The feed gearbox of a small metal lathe has two sliding gears on one shaft: one reverses the feed, the other selects its ratio. We need that shaft.

Distances run from the left wall's inner face.
- The walls' inner faces are 107 mm apart. Each wall holds a blind bush, bored 10 mm and 9 mm deep.
- The reversing gear's hub is 31 mm long and slides between 0.5 and 46.5 mm. The ratio cluster's hub is 23 mm long and slides between 61.4 and 105.6 mm.
- Both hubs are bored 10 mm, with keyways 3.05 mm wide and 1.4 mm deep. Both must drive at every place.
- The shaft goes in endways, through a 16 mm hole in one wall and through both gears.
- A jammed leadscrew shears a pin at 8 N m. Through the 32:16 gears that is 16 N m here.
- It runs in splashed oil at about 170 rpm.
- 1,500 a year.

Two gears have to slide on this shaft and still be driven, and the shaft has to pass through both of them at assembly. So it is one plain diameter, 9.95 mm, with no shoulder. It is turned from C45 and ground, and runs with 0.05 mm of clearance in the 10 mm bores.

It is 124.8 mm long. The bush floors are 107 + 2 × 9 = 125 mm apart, which leaves 0.2 mm of end play.

One keyway, 3 mm wide and 100 mm long, serves both gears over their whole travel. It stops 3.5 mm short of each bush, so the journals stay fully round.

The keyway is 1.8 mm deep and leaves a round core of about 8.2 mm. At 16 N m that core sees 16,000 / (π × 8.2³ / 16), about 150 N/mm² in torsion. The tooth forces bend the shaft as well, so the jammed case is still to be tested.

The part in build123d (millimetres):

```python
"""Countershaft, along z from left to right. The left wall's inner face is at z = -122, the right wall's at z = -15."""

from functools import cache
from math import atan2, degrees, dist
from build123d import *

RIGHT = (1, 0, 0)


def bearing_to(a, b):
    return degrees(atan2(b[1] - a[1], b[0] - a[0]))


PLAY = 0.05
EDGE = 0.4
KEY = {3: (3, 1.8, 1.4), 4: (4, 2.5, 1.8), 8: (7, 4, 3.3)}  # DIN 6885: height, depth in shaft, in hub
HEAD_L = 137
CUT = Mode.SUBTRACT


def outline(*points):
    """A closed outline; a third number rounds that corner."""
    with BuildSketch() as sketch:
        Polygon(*(p[:2] for p in points), align=None)
        for u, v, r in (p for p in points if len(p) == 3):
            fillet(sketch.vertices().sort_by_distance((u, v, 0))[0], r)
    return sketch.sketch


def slot(a, b, width):
    with BuildSketch() as sketch:
        with Locations(((a[0] + b[0]) / 2, (a[1] + b[1]) / 2)):
            SlotCenterToCenter(dist(a, b), width, rotation=bearing_to(a, b))
    return sketch.sketch


def along_x(sketch, x0, x1, mode=Mode.ADD):
    """Extrudes a sketch drawn in y, z."""
    extrude(Plane.YZ.offset(x0) * sketch, x1 - x0, dir=RIGHT, mode=mode)


def turned(*profile, mode=Mode.ADD):
    """Revolves a closed profile of (diameter, z) or (diameter, z, corner radius) about z."""
    revolve(Plane.XZ * outline(*((d / 2, *rest) for d, *rest in profile)), Axis.Z, mode=mode)


def stepped(start, *steps, bore=0, edge=EDGE, shoulder=0.3):
    """A shaft or sleeve from z = start through steps of (diameter, end); edge chamfers its ends, shoulder its steps and bore."""
    (first, _), (last, end), (lead, tail) = steps[0], steps[-1], edge if isinstance(edge, tuple) else (edge, edge)
    profile = [(first - 2 * lead, start), (first, start + lead)]
    for (a, z), (b, _) in zip(steps, steps[1:]):
        c = shoulder * (abs(a - b) > 1.5)
        profile += [(a, z), (b - 2 * c, z), (b, z + c)] if b > a else [(a, z - c), (a - 2 * c, z), (b, z)]
    c = min(shoulder, lead, bore)
    turned(*dict.fromkeys([*profile, (last, end - tail), (last - 2 * tail, end), (bore + 2 * c, end), (bore, end - c), (bore, start + c), (bore + 2 * c, start)]))


def key_place(d, width, z):
    return Pos(d / 2 - KEY[width][1], 0, z)


def keyseat(d, width, z, length, turn=0):
    with Locations(Rot(Z=turn) * key_place(d, width, z)):
        add(make_key(width, length), mode=CUT)


@cache
def make_key(width, length):
    with BuildPart() as p:
        along_x(slot((0, (width - length) / 2), (0, (length - width) / 2), width), 0, KEY[width][0])
    return p.part


with BuildPart() as p:
    stepped(6.1 - HEAD_L, (10 - PLAY, -6.1))
    keyseat(10, 3, -HEAD_L / 2, 100)

result = p.part
```
